An idler gear in a robot's wrist turns on a fixed pin, which stands on a milled boss in an aluminium housing. Heights count from the boss's face.

- The boss is 64 mm across. It has a 20 H7 bore, 22 mm deep, and four M6 threads on a 46 mm circle.
- The gear runs on one ball bearing, 25 × 47 × 12, that sits from 20 to 32 mm. The pin must locate its inner ring endways.
- The gear's lower face is at 16 mm; nothing fixed may touch it.
- At peak torque two meshes push the gear the same way, 2 kN together at 25 mm. The push reverses.
- The room is filled with grease.
- 400 a year.

The teeth put 2,000 N × 25 mm = 50 N m on the boss. A pin held only by a 20 mm bore would work loose in aluminium, so a flange takes that moment. It is 60 mm across and 8 mm thick, with four M6 screws. Their heads end at 14 mm, 2 mm under the gear.

The 20 mm root only centres the pin, as a light press fit. Above the flange a 31 mm neck rises to 20 mm and forms the shoulder for the inner ring. The 25 mm seat stops 0.5 mm short of the bearing's top, so a washer on an M6 end screw clamps the ring and not the pin.

Bending is greatest where the neck leaves the flange: 2,000 N × 17 mm = 34 N m, or 12 MPa. The pin is turned from 42CrMo4 and needs no hardening, as nothing slides on it.

CAD program (CadQuery, mm):

```python
"""Idler pin. z counts up from the root's lower end, so the boss's face is at z = 20."""

import math
import cadquery as cq

TIGHT = 0.04  # is added to a pressed shaft
METRIC = {6: (1, 6.6)}  # pitch, clear
TAP_DRILL = {6: 5}
IDLER_RING = (46, 4, 6)  # circle, count, m
SHAFT_BEARING = (25, 47, 12)
IDLER_FLANGE = (60, 8)
IDLER_ROOT = 20
IDLER_COLLAR = 20

edge = 0.5
root_r = (20 + TIGHT) / 2
flange_r = IDLER_FLANGE[0] / 2
collar_r = 31 / 2
seat_r = SHAFT_BEARING[0] / 2
flange_top = IDLER_ROOT + IDLER_FLANGE[1]
collar_top = IDLER_ROOT + IDLER_COLLAR
top = collar_top + SHAFT_BEARING[2] - 0.5

# The turned body, with a chamfer on each outer edge
pin = (
    cq.Workplane("XZ")
    .polyline([
        (0, 0),
        (root_r - edge, 0),
        (root_r, edge),
        (root_r, IDLER_ROOT),
        (flange_r - edge, IDLER_ROOT),
        (flange_r, IDLER_ROOT + edge),
        (flange_r, flange_top - edge),
        (flange_r - edge, flange_top),
        (collar_r, flange_top),
        (collar_r, collar_top - edge),
        (collar_r - edge, collar_top),
        (seat_r, collar_top),
        (seat_r, top - edge),
        (seat_r - edge, top),
        (0, top),
    ])
    .close()
    .revolve(360, (0, 0, 0), (0, 1, 0))
)

# The tapped hole in the upper end
m, deep = 6, 16
core = TAP_DRILL[m] / 2
drilled = deep + 2 * METRIC[m][0]  # how deep the full diameter of the drill goes before a tap
tapped = (
    cq.Workplane("XZ", origin=(0, 0, top))
    .polyline([
        (0, 0.5),
        (m / 2, 0.5),
        (m / 2, -deep),
        (core, -deep),
        (core, -drilled),
        (0, -drilled - core * math.tan(math.radians(20))),
    ])
    .close()
    .revolve(360, (0, 0, 0), (0, 1, 0))
)
pin = pin.cut(tapped)

# the screwed flange stays shut up to 260 N m; the teeth bring 50
circle, count, m = IDLER_RING
cleared = (
    cq.Workplane("XY", origin=(0, 0, IDLER_ROOT - 1))
    .polarArray(circle / 2, 180 / count, 360, count)  # straddles the x axis
    .circle(METRIC[m][1] / 2)
    .extrude(IDLER_FLANGE[1] + 2)
)

result = pin.cut(cleared)
```
